- Braces the upright post of a cart's wheel seat against the push of the axle when the cart brakes.
- It lies in the corner between three welded plates: the girder's outer face (datum), the post, and a gusset 142 mm from the post.
- The post stands 65 out from the girder; at this height the gusset stands 87 out.
- Axle centre level with the brace.
- Push along the track: 2.1 kN.
- Fillet welds already run up the inner corners where post and gusset meet the girder.
- Needed: 480 a year, painted with the frame.

A flat strut at axle height takes the push straight from the post to the gusset, with the girder's side holding it against buckling. It is a strip of S235, 142 mm long to fill the gap, 30 wide and 12 thick.

Both corners on the girder side are cut off by 10 mm to pass the upright welds. That leaves 20 mm of width at each end, so the stress is 2,100/(20 x 12) = 9 MPa. More width would add weight for nothing, and 30 mm still supports nearly half of the post's overhang. I cut it by laser and tumble it to take off the sharp edges before welding.

The model, in build123d:

```python
"""Post rib."""

from build123d import *

WHEELBASE = 2800
AXLE_X = WHEELBASE / 2
PLATE = 12  # deck, skirts, webs and gussets
SEAT_T = 20
PAD_T = 11
PAD_SHIM_T = 1
PACKING = PAD_T + PAD_SHIM_T
CENTRE_H = 100
POST_X = AXLE_X - CENTRE_H - PACKING
SOLE_X = POST_X - SEAT_T
RIB_W = 30
BEAM_PITCH = 560
LIFT_X = 2 * BEAM_PITCH

with BuildPart() as rib:
    with BuildSketch() as flat:
        Rectangle(SOLE_X - LIFT_X - PLATE / 2, RIB_W, align=Align.MIN)
        chamfer(flat.vertices().group_by(Axis.Y)[0], 10)
    extrude(amount=PLATE)

result = rib.part
```
